When a vertical ram reaches the top of its travel, a block on the ram must meet a block on the saddle through a rubber buffer, 30 mm in diameter and 20 high, with an M8 stud 12 mm long. One design should serve both places. Ram and saddle faces are 43.5 mm apart. A fixed flange on the column passes 38.6 mm from the ram's face, and neither block nor buffer may touch it. Sideways there is a 57 mm gap between a guide block and a rack. At worst the drive presses the blocks together with 12 kN. Each face offers two M10 threads 25 mm apart, one above the other. The ram's block also trips an inductive limit switch under the saddle, which stands 44 mm from the ram's face and senses steel from 10 mm away or less. The output is 80 a year.

I make one block for both places, 40 x 70 x 35 mm, milled from S355 bar and blackened. At 40 mm it leaves about 8 mm on each side in the gap. At 35 mm deep it clears the flange by 3.6 mm and the opposite face by 8.5, while the two blocks still overlap by 26.5. Its front passes the limit switch at 9 mm, which trips it; a block less than 34 mm deep would not.

The M8 thread for the buffer is in the top end, 20 mm from the mounting face. That puts the 30 mm buffer flush with the block's front, so it passes the flange with the same 3.6 mm.

The two M10 screws sit 20 mm below and 5 mm above the block's middle, which keeps them clear of the buffer's blind hole. Their heads are sunk 13 mm, so nothing projects. Even without friction, 12 kN over two M10 stress areas of 58 mm² is about 103 MPa in shear. The force also acts some 20 mm off the mounting face, which pulls the upper screw of the ram's block with about 5 kN. The block on the saddle simply leaves its M8 thread empty.

The part in FreeCAD (millimetres):

```python
"""Top stop. One on the ram carries the buffer, and one on the saddle meets it.

The mounting face lies on z = 0, and y points up on the machine.
"""

import math
import FreeCAD as App
import Part
from FreeCAD import Vector

UP, BACK = Vector(0, 0, 1), Vector(0, 1, 0)
PITCH = {3: 0.5, 4: 0.7, 5: 0.8, 6: 1, 8: 1.25, 10: 1.5, 12: 1.75, 16: 2, 20: 2.5}
CLEAR = {3: 3.4, 4: 4.5, 5: 5.5, 6: 6.6, 8: 9, 10: 11, 12: 13.5, 16: 17.5, 20: 22}
CAP_HEAD = {3: 5.5, 4: 7, 5: 8.5, 6: 10, 8: 13, 10: 16, 12: 18, 16: 24, 20: 30}
SMALL_BUFFER = {"d": 30, "thread": 8, "stud": 12}
TOP_STOP, TOP_STOP_HOLES, TOP_STOP_SINK = (40, 70, 35), (-20, 5), 13  # between ram and saddle


def bore(piece, d, z0, z1, place, way):
    return piece.cut(Part.makeCylinder(d / 2, z1 - z0, place + way * z0, way))


def clearance(piece, d, length, places, way, sunk):
    """Through holes for these screws, counterbored so far above the head's seat."""
    for place in places:
        piece = bore(piece, CLEAR[d], -length, 0.5, place, way)
        piece = bore(piece, math.ceil(CAP_HEAD[d] + 0.5), 0, sunk, place, way)
    return piece


def blind(piece, d, length, place, way):
    """Blind threads, two pitches past the screw's tip and drilled two more."""
    pitch = PITCH[d]
    piece = bore(piece, d, -length - 2 * pitch, 0, place, way)
    return bore(piece, round(d - pitch + 0.01, 1), -length - 4 * pitch, 0, place, way)


def bar(w, h, t):
    return Part.makeBox(w, h, t, Vector(-w / 2, -h / 2, 0))


RAM_STOP_SCREWS = [Vector(0, y, TOP_STOP[2] - TOP_STOP_SINK) for y in TOP_STOP_HOLES]
TOP_BUFFER = Vector(0, TOP_STOP[1] / 2, TOP_STOP[2] - SMALL_BUFFER["d"] / 2)  # flush with the stop's face, which passes the head's flange

stop = bar(*TOP_STOP)
stop = clearance(stop, 10, 35, RAM_STOP_SCREWS, UP, sunk=TOP_STOP_SINK)
stop = blind(stop, SMALL_BUFFER["thread"], SMALL_BUFFER["stud"], TOP_BUFFER, BACK)

result = stop
Part.show(result)
```
